Inside a robot's base, a 29 mm cable bundle winds up as a flat spiral while the turret above turns ±170°. Something must hang from the turret and turn the bundle's inner end, so that nothing twists on the way up. Heights z count from the base's mounting plane; x 0, y 0 is the turning axis.

- The turret offers two M6 threads at x 0, z 325 and 351, on a face at y −18.
- Between z 156 and 299 part and bundle share a round passage of 50 mm.
- The bundle comes off the floor at z 22 from the −x side and bends upward on about 56 mm radius. It needs ties at the start of the bend, above it, and at the top near z 370.
- A winding shoe fixes with two M6 at x −61 and −44, z 51; a round pad with two M6 at x −4, z 18 and 33. The pad's flat lies in the plane y −18, on the side away from the bundle, and covers x −29 to 21, z 9 to 41.
- Sideways pull of the bundle: 50 N near z 35.
- 400 a year.

Everything that has to be held lies in one plane, so a flat plate will do: 6 mm S235, laser-cut, with no bend.

The upright is 28 mm wide. Its far corners are √(14² + 18²) = 22.8 mm from the axis, inside the passage's 25 mm, and the bundle lies against its other face. At the bottom the plate widens into a foot 83 mm long and 52 mm high, which carries the shoe and the pad.

The upper two ties sit in half-round notches in the edges. The lowest goes through a hole at x −49, z 37 and a half-round notch in the bottom edge at x −44, set square to the bundle, which slopes by 10° there. Further round the bend, at 34°, the lower hole would lie at x −17, z 20, 12 mm inside the pad's edge, and the pad would shut it. At 10° hole and notch are at least 11 mm clear of the pad, and the hole ends at z 40, just below the shoe's bridge at z 41. The harness's designer is asked to set this tie 125 mm before the next: 78 mm round the bend and 47 mm straight. Screws for the turret and the pad are countersunk, so nothing rubs the bundle. Corners are rounded by 4 mm.

The 50 N pull acts 280 mm below the edge of the lower turret boss: 50 × 280 / (28 × 6² / 6) = 83 MPa, about a third of yield.

The model, in CadQuery:

```python
"""Cable carrier, drawn flat: x is the brief's x, and y is its height z.

z 0 is the face toward the bundle, at the brief's y −12; z 6 is the face on the turret, at y −18.
"""

from math import cos, radians, sin
import cadquery as cq


def polar(radius, angle, centre=(0, 0)):
    return centre[0] + radius * cos(radians(angle)), centre[1] + radius * sin(radians(angle))


def grid(us, vs):
    return [(u, v) for u in us for v in vs]


def both(size):
    return -size, size


CLEAR = {3: 3.4, 4: 4.5, 5: 5.5, 6: 6.6, 8: 9, 10: 11, 16: 18}
CARRIER_WIDE = 28
CARRIER_THICK = 6
CARRIER_BEND = 56
CARRIER_TOE = -69
CARRIER_TOP = 382
SPIRAL_Z = 22
CARRIER_SCREWS, CARRIER_KNEE, TOE_TIE = grid([0], (325, 351)), (-CARRIER_BEND, SPIRAL_Z + CARRIER_BEND), 10  # so early in the bend the lowest tie clears the pad
CARRIER_TIES = [(polar(CARRIER_BEND, TOE_TIE - 90, CARRIER_KNEE), TOE_TIE), ((0, 125), 90), ((0, CARRIER_TOP - 12), 90)]  # place, slope of the harness
SHOE_FOOT = 9
SHOE_BRIDGE = 41
SHOE_TOP = 61
SHOE_SCREWS = grid((-61, -44), [(SHOE_BRIDGE + SHOE_TOP) / 2])
HEEL_AT = (-4, -22)
HEEL_SCREWS_Z = (18, 33)
HEEL_SCREWS = grid(HEEL_AT[:1], HEEL_SCREWS_Z)


def sunk(body, spots, size):
    """Clearance holes with the countersink of ISO 10642."""
    # YX looks toward -z, with its local x along y
    return (
        body.copyWorkplane(cq.Workplane("YX"))
        .pushPoints([(y, x) for x, y in spots])
        .cskHole(CLEAR[size], 2.24 * size, 90)
    )


def carrier_blank():
    """An upright strip with a foot, notched and pierced for three ties."""
    half = CARRIER_WIDE / 2
    ties = [polar(side, slope + 90, spot) for spot, slope in CARRIER_TIES for side in both(half)]
    holes = (
        cq.Workplane("XY")
        .pushPoints(ties + SHOE_SCREWS)
        .circle(CLEAR[6] / 2)
        .extrude(CARRIER_THICK)
    )
    return (
        cq.Workplane("XY")
        .polyline([
            (CARRIER_TOE, SHOE_FOOT),
            (half, SHOE_FOOT),
            (half, CARRIER_TOP),
            (-half, CARRIER_TOP),
            (-half, SHOE_TOP),
            (CARRIER_TOE, SHOE_TOP),
        ])
        .close()
        .extrude(CARRIER_THICK)
        .edges("|Z")
        .fillet(4)
        .cut(holes)
    )


result = sunk(carrier_blank(), CARRIER_SCREWS + HEEL_SCREWS, 6)
```
